- Housing of the infrared lamp on a robot's camera. It must contain a gas explosion, tested at 15 bar, in rain and hose water.
- Datum: its open front edge and its axis.
- Front bezel: screws in with M74 x 2, spigot 24 long; O-ring groove at 2 to 6, groove for an M3 lock screw centred at 9.25, thread from 11.
- Circuit board: disc 71.4 across, 1.6 thick, its front at 28. The bezel's nose presses it backward, and it needs a seat behind.
- Foot: post 24 across, entering from below with its axis at 48 and its end 33 from the lamp's axis; welded. Leads come up through it.
- A sheet hood lies 48.5 below the axis; behind the lamp there is free space.
- 60 a year.

The housing is a closed cup, so I bore it from solid 304 bar. That leaves no rear joint to seal or certify.

The outside is 78, which leaves 2 mm behind the M74 thread. At 15 bar that sees 1.5 × 37 / 2 = 28 MPa. The rear floor is flat and works harder: at 4 mm over a 69 bore it bears 0.75 × 1.5 × 34.5² / 4² = 84 MPa, still well below yield.

The mouth is plain for 11 mm and bored 0.1 over the thread, so the spigot passes and the O-ring gets a smooth wall. An M3 hole through it takes the lock screw. This hole lies behind the O-ring, so the screw must go in with thread locker, which seals it against water. At 29.6 the bore steps from 71.8 to 69, and this ledge carries the board's rim and takes its heat into the steel. A 24.2 hole in the underside, 48 behind the edge, locates the foot for welding. The body is 140 long.

CAD program (CadQuery, mm):

```python
"""Infrared lamp body. The origin is on its axis at the open front edge; z runs to the rear, y down."""

import cadquery as cq

WELD_GAP = 0.2  # play of a boss in the hole that it is welded into
RELIEF = 4
LAND, MOUTH = 2, (0.8, 2.2)  # the bezel's O-ring groove, RELIEF wide, stands off its shoulder, and a 20 degree mouth leads the O-ring in
MOUTH_PLAY = 0.1  # a screwed closure's plain mouth is wider than its thread, so that the spigot's crests and lands pass it
SEAL_L = LAND + RELIEF
LOCK_RIB = 1.5
LOCK_W = 3.5
PLAIN_L = SEAL_L + LOCK_RIB + LOCK_W
LOCK_AT = PLAIN_L - LOCK_W / 2
BOARD_T = 1.6
LAMP_Y = -90
LAMP_POST_D = 24
LAMPS = {"White": (84, 88, 68, 80), "Infrared": (78, 140, 52, 74)}  # outside, body length, window, thread
LAMP_FRONT = -152
LAMP_BEZEL_H = 14
LAMP_THREAD_L = 24
LAMP_NOSE = 4

kind = "Infrared"

outside, long, _, thread = LAMPS[kind]
seat = LAMP_THREAD_L + LAMP_NOSE + BOARD_T
mouth = thread + MOUTH_PLAY

body = (
    cq.Workplane("XZ")
    .moveTo(0, long)
    .lineTo(outside / 2 - 2, long)
    .lineTo(outside / 2, long - 2)
    .lineTo(outside / 2, 0)
    # the mouth in which the closure's O-ring seals, from the end face to the thread
    .lineTo(mouth / 2 + MOUTH[0], 0)
    .lineTo(mouth / 2, MOUTH[1])
    .lineTo(mouth / 2, PLAIN_L - MOUTH_PLAY / 2)
    .lineTo(thread / 2, PLAIN_L)
    .lineTo(thread / 2, LAMP_THREAD_L + 1)
    .lineTo(thread / 2 - 1.1, LAMP_THREAD_L + 1)
    .lineTo(thread / 2 - 1.1, seat)
    .lineTo(thread / 2 - 2.5, seat)
    .lineTo(thread / 2 - 2.5, long - 5)
    .tangentArcPoint((thread / 2 - 3.5, long - 4), relative=False)
    .lineTo(0, long - 4)
    .close()
    .revolve(360, (0, 0, 0), (0, 1, 0))
)

# the hole that the post is welded into
post_hole = (
    cq.Workplane("XZ", origin=(0, outside / 2, LAMP_Y - LAMP_FRONT - LAMP_BEZEL_H))
    .circle((LAMP_POST_D + WELD_GAP) / 2)
    .extrude(outside / 2)
)

# the set screw's M3 hole through the tube's wall, on its -x side
lock_hole = (
    cq.Workplane("YZ", origin=(-outside / 2, 0, LOCK_AT))
    .circle(3 / 2)
    .extrude((outside - thread) / 2 + 1)
)

result = body.cut(post_hole).cut(lock_hole)
```
